Crews check a screened 25 kV plug for voltage through a small metal part buried in its insulation. It must form at least 1.0 pF with the live screen, a cylinder 31 mm across on the cable's axis, through rubber of permittivity 2.8. Keep 8 mm of rubber between the two. The part stands square to that axis in a collar of 31 mm bore. The collar ends 43.5 mm from the axis, and the part's outer end must stand 0.5 mm proud of it, where a detector or a 9 mm rubber pip touches it. While the rubber is injected, a 5 mm pin in the mould holds the part from its outer end. It carries next to no current. Production is 30,000 a year.

Capacitance needs area near the live screen, while the outer end needs only a contact face. That makes a headed pin: a foot 25 mm across and 3.5 thick on a 10 mm shank, 19.5 mm long in all.

The foot's face lies 24.5 mm from the cable's axis, 9 mm from the live screen at the nearest point and about 10.4 on average. That gives 0.00885 × 2.8 × 491 / 10.4 = 1.2 pF.

Aluminium 1350 is soft enough to cold-head. The foot takes about 22 mm of 10 mm wire, 2.2 diameters, which two blows can gather and spread. The foot's edges are rounded to 1.2 mm to keep the field down, and the foot also anchors the part in the rubber. A dimple 5 mm wide and 5 deep takes the mould's pin.

CAD program (CadQuery, mm):

```python
"""Test electrode. Its foot faces the live screen and gives the 1 pF or more of IEEE 386; a pin in the dimple holds it in the mould.
z = 0 is the foot's face, 24.5 mm from the cable's axis, and z points away from the cable"""

import cadquery as cq

ELECTRODE_X, ELECTRODE_END, ELECTRODE_D, FOOT_D, FOOT_T, DIMPLE_D, DIMPLE_L = 24.5, 44, 10, 25, 3.5, 5, 5
ELECTRODE_L = ELECTRODE_END - ELECTRODE_X

foot = cq.Workplane("XY").circle(FOOT_D / 2).extrude(FOOT_T).edges("%CIRCLE").fillet(1.2)

stem_root = cq.selectors.BoxSelector(
    (-ELECTRODE_D, -ELECTRODE_D, FOOT_T - 0.1), (ELECTRODE_D, ELECTRODE_D, FOOT_T + 0.1), boundingbox=True
)

electrode = (
    foot.faces(">Z")
    .workplane()
    .circle(ELECTRODE_D / 2)
    .extrude(ELECTRODE_L - FOOT_T)
    .edges(stem_root)
    .fillet(1)
    .faces(">Z")
    .edges()
    .fillet(0.3)
    .faces(">Z")
    .workplane()
    .hole(DIMPLE_D, DIMPLE_L)
)

result = electrode
```
